A vertical column turns freely and must stop at 165° to either side, before its cables wind up. This part sticks out from the column's foot and meets one fixed rubber spring from both directions.

Measure from the column's axis. The foot is a tube, 49.97 outside and 40 inside, with two opposite flats 23 from the axis. A 12 mm hole runs through both walls, square to the flats. The rubber spring is upright, 32 mm in diameter, with its centre 92.7 from the axis, opposite the pin's middle position. The part swings at one height; keep within 105 of the axis and 12 above its own centre line.

If the speed limiter fails, the spring pushes back sideways with 770 N, 90 from the axis. The part must survive that and be removable from inside the box. Five a year, dry indoor use.

The stop angle sets the diameter. At 165° the centres are 92.7 × sin 15° = 24 mm apart, so 16 mm of pin and 32 mm of rubber touch exactly there. The 16 mm body reaches 95 mm from the axis, past the contact at 90.

A shank of 11.97 mm passes through both tube walls, and its shoulder seats on the near flat. The shank is 45.5 mm long, half a millimetre short of the far flat. An M6 screw in its end, with a washer across the hole, therefore pulls the shoulder tight and doesn't bottom on the shank.

Bending is worst in the shank at the shoulder: 770 N × 67 mm over 168 mm³ is about 305 MPa. Ordinary 6061 yields near 276, so the pin is turned from 7075-T6, which yields near 500. The M6 hole stops well short of that section.

The model, in CadQuery:

```python
"""Stop pin. Passes through the column's foot, is drawn against its shoulder by a screw, and meets the yaw buffer."""

import cadquery as cq

THREAD = {3: 0.5, 4: 0.7, 5: 0.8, 6: 1.0, 10: 1.5, 12: 1.75}  # ISO coarse pitches
LEAD = 0.5  # lead-in chamfer of bores, spigots and shaft ends
PIN_D = 16
PIN_REACH = 95
PIN_SHANK = 11.97
PIN_TAP = 14
PIN_SEAT = 23


def tap_drill(d):
    return round(d - THREAD[d] + 0.04, 1)


def drilled_depth(d, thread_depth):
    """A blind tapped hole is drilled three pitches deeper than its thread."""
    return round(thread_depth + 3 * THREAD[d], 1)


PIN_L, PIN_SHANK_L = PIN_REACH - PIN_SEAT, 2 * PIN_SEAT - 0.5
PIN_PROFILE = [  # from the shank's end to the tip; z = 0 is the shoulder
    (PIN_SHANK / 2 - LEAD, -PIN_SHANK_L), (PIN_SHANK / 2, LEAD - PIN_SHANK_L), (PIN_SHANK / 2, 0),
    (PIN_D / 2, 0), (PIN_D / 2, PIN_L - 2 * LEAD), (PIN_D / 2 - 2 * LEAD, PIN_L)]

pin = (
    cq.Workplane("XZ")
    .polyline([(0, -PIN_SHANK_L), *PIN_PROFILE, (0, PIN_L)])
    .close()
    .revolve(360, (0, 0), (0, 1))
    .faces("<Z").workplane(origin=(0, 0, -PIN_SHANK_L))
    .circle(6 / 2).cutBlind(-PIN_TAP)
    .faces("<Z").workplane(origin=(0, 0, -PIN_SHANK_L))
    .circle(tap_drill(6) / 2).cutBlind(-drilled_depth(6, PIN_TAP))
)

result = pin
```
